Carries a mower's blade motor and slides with it to set the cutting height.

Datum: the motor's mounting face, on the spindle axis; z up.
- Motor: 57 x 55 mm, above z 0. Downward: pilot 25 x 2, four M4 on a 38 mm circle, 8 mm shaft. Leads leave at the top, at 135°.
- Shaft seal 8 x 22 x 7; O-ring 50 x 2 under the motor.
- Guide drum: bore 70.3 mm at its top, 69.0 at its foot, 63.4 mm long. At the lowest setting its top is at z 87.5. Travel 30 mm up.
- Drum channels at 60, 180 and 300°, out to 40.5 mm radius, 4.1 mm wide at the top and 2.9 at the foot.
- A wiper seal rubs the outside from z -9 to 22. Its free lip is 67.3 mm across.
- Cap: seat at z 100; 2.9 mm screws on 38.5 mm radius, at the channels' angles.
- Blade shield: seat at z -12.5, four 2.9 mm screws on 28.2 mm radius.
- Loads: 42 N rotating if a blade is lost, 0.4 N m.
- 20,000 a year.

The cup must guide, seal and hold the motor, and one moulding in glass-filled polypropylene does all three. It is stiff, cheap, and isn't harmed by wet grass.

The outside is 70 mm across at the top and tapers by 0.55° a side. That is the draft that the mould needs, and it matches the drum with 0.25 mm of play at the lowest setting. Raised by 30 mm, the play grows by 0.29 mm, to 0.54 mm a side, which I accept for the guiding. A wiper with a free lip of 67.3 mm can't follow it: at the highest setting the lip meets a wall 67.9 mm across and overlaps it by only 0.3 mm, so a cup that lies against one side of the drum leaves a gap of 0.2 mm at the other, and of 0.5 mm if the wiper too lies 0.3 mm off centre, as its seat allows. So I ask the wiper's designer to narrow the free lip from 67.3 to 65.8 mm across. That gives 1.05 mm of overlap there; the two shifts take 0.54 + 0.3 = 0.84 mm of it, and 0.2 mm is left. At the lowest setting the overlap is 1.3 mm, which the lip takes up by bending. The cup keeps its shape.

Three keys run in the drum's channels and keep the cup from turning. They end 35 mm above the motor's face, so the wiper meets only smooth wall. The bosses for the cap's screws stand on top of them.

The motor is screwed down on a 3 mm floor, with a groove round its screws for the O-ring and a pocket for the shaft seal under its pilot. Walls of 2.6 mm leave about 3 mm of air round the motor. A notch in the rim lets the leads out, and four bosses under the floor take the shield.

The part in CadQuery (millimetres):

```python
"""Motor cup. z = 0 is the plane of the blades, 27 mm below the motor's mounting face; z up."""

import math
import cadquery as cq

WALL = 3                            # thickness of the floor under the motor
PILOT = {2.9: 2.3, 3.5: 2.8, 4.2: 3.4}   # cored holes for the thread-forming screws


def slope(degrees):
    return math.tan(math.radians(degrees))


def polar(radius, degrees):
    return radius * math.cos(math.radians(degrees)), radius * math.sin(math.radians(degrees))


def peg(points, d, root, tip, draft=0.6):
    """Bosses or cored holes at the points: d across at the height root, narrowing toward the height tip."""
    height = abs(tip - root)
    cone = cq.Solid.makeCone(d / 2, d / 2 - height * slope(draft), height, cq.Vector(0, 0, root), cq.Vector(0, 0, tip - root))
    return cq.Workplane("XY").pushPoints(points).eachpoint(lambda loc: cone.moved(loc))


def turned(profile):
    """Revolves a profile of (radius, z) about the z axis."""
    return cq.Workplane("XZ").polyline(profile).close().revolve(360, (0, 0, 0), (0, 1, 0))


def rib(a, b, root, tip, thick=1.8, draft=0.6):
    """A straight rib from the point a to the point b of the plan."""
    a, b, less = cq.Vector(*a), cq.Vector(*b), 2 * abs(tip - root) * slope(draft)
    length = (b - a).Length
    plane = cq.Plane(origin=(a + b) * 0.5 + cq.Vector(0, 0, root), xDir=b - a, normal=(0, 0, 1))
    return (
        cq.Workplane(plane)
        .rect(length, thick)
        .workplane(offset=tip - root)
        .rect(length - less, thick - less)
        .loft(ruled=True)
    )


SEAL_W = 7
CUP_D, CUP_WALL, CUP_DRAFT = 70, 2.6, 0.55
CUP_SKIRT, CUP_FLOOR, CUP_TOP = 14.5, 24, 127
CUP_KEYS, CUP_KEY_R, CUP_KEY_LOW, CUP_BOSS_H = (60, 180, 300), 38.5, 62, 12
CABLE_NOTCH = 135
BLADE_MOTOR_Z, MOTOR_SEAL_D = CUP_FLOOR + WALL, 50
SPINDLE_SEAL_D, SPINDLE_SEAL_Z = 22, BLADE_MOTOR_Z - 2.3 - SEAL_W      # an 8 x 22 x 7 lip seal, shut in under the motor's pilot
BLADE_MOTOR_HOLES = [polar(19, 45 + 90 * k) for k in range(4)]
SHIELD_SCREWS = [polar(28.2, 90 * k) for k in range(4)]


def cup_radius(z):
    return CUP_D / 2 - (CUP_TOP - z) * slope(CUP_DRAFT)


def cup_notch():
    """The way out for the motor's leads."""
    return rib(polar(CUP_D / 2 - 5, CABLE_NOTCH), polar(CUP_D / 2 + 2, CABLE_NOTCH), CUP_TOP, CUP_TOP - 10, 11, 3)


part = turned([
    (0, CUP_FLOOR),
    (cup_radius(CUP_FLOOR) - CUP_WALL, CUP_FLOOR),
    (cup_radius(CUP_SKIRT) - CUP_WALL + 0.3, CUP_SKIRT),
    (cup_radius(CUP_SKIRT) - 0.8, CUP_SKIRT),
    (cup_radius(CUP_SKIRT + 1.5), CUP_SKIRT + 1.5),
    (CUP_D / 2, CUP_TOP),
    (CUP_D / 2 - CUP_WALL, CUP_TOP),
    (cup_radius(BLADE_MOTOR_Z) - CUP_WALL, BLADE_MOTOR_Z),
    (0, BLADE_MOTOR_Z),
])

for angle in CUP_KEYS:      # keys that run in the drum; their bosses take the cap's screws
    key = rib(polar(CUP_D / 2 - 1.6, angle), polar(CUP_KEY_R + 1.4, angle), CUP_TOP - CUP_BOSS_H, CUP_KEY_LOW, 3.6, 0.55)
    boss = [polar(CUP_KEY_R, angle)]
    part = (
        part.union(key)
        .union(peg(boss, 8.2, CUP_TOP, CUP_TOP - CUP_BOSS_H))
        .cut(peg(boss, PILOT[2.9] + 0.1, CUP_TOP, CUP_TOP - 9))
    )

part = (
    part.union(peg(SHIELD_SCREWS, 7.4, CUP_FLOOR, CUP_SKIRT))
    .cut(peg(SHIELD_SCREWS, PILOT[2.9] + 0.1, CUP_SKIRT, CUP_FLOOR - 0.5))
)

seat, low = SPINDLE_SEAL_D / 2, SPINDLE_SEAL_Z - 1.5    # pilot of the motor, and under it the seat of the shaft's seal
part = part.union(peg([(0, 0)], SPINDLE_SEAL_D + 5.6, CUP_FLOOR + 1, low)).cut(turned([
    (0, low),
    (6, low),
    (6, SPINDLE_SEAL_Z),
    (seat - 0.1, SPINDLE_SEAL_Z),
    (seat, SPINDLE_SEAL_Z + SEAL_W - 0.6),
    (seat + 0.3, SPINDLE_SEAL_Z + SEAL_W),
    (12.6, SPINDLE_SEAL_Z + SEAL_W),
    (12.6, BLADE_MOTOR_Z),
    (0, BLADE_MOTOR_Z),
]))

bore, floor = MOTOR_SEAL_D / 2 - 0.2, BLADE_MOTOR_Z - 1.55      # groove of the O-ring round its screws
part = part.cut(turned([(bore, floor), (bore + 2.7, floor), (bore + 2.7, BLADE_MOTOR_Z), (bore, BLADE_MOTOR_Z)]))

motor_holes = (
    cq.Workplane("XY", origin=(0, 0, CUP_FLOOR))
    .pushPoints(BLADE_MOTOR_HOLES)
    .circle(4.4 / 2)
    .extrude(BLADE_MOTOR_Z - CUP_FLOOR)
)
part = part.cut(motor_holes).cut(cup_notch())

result = part
```
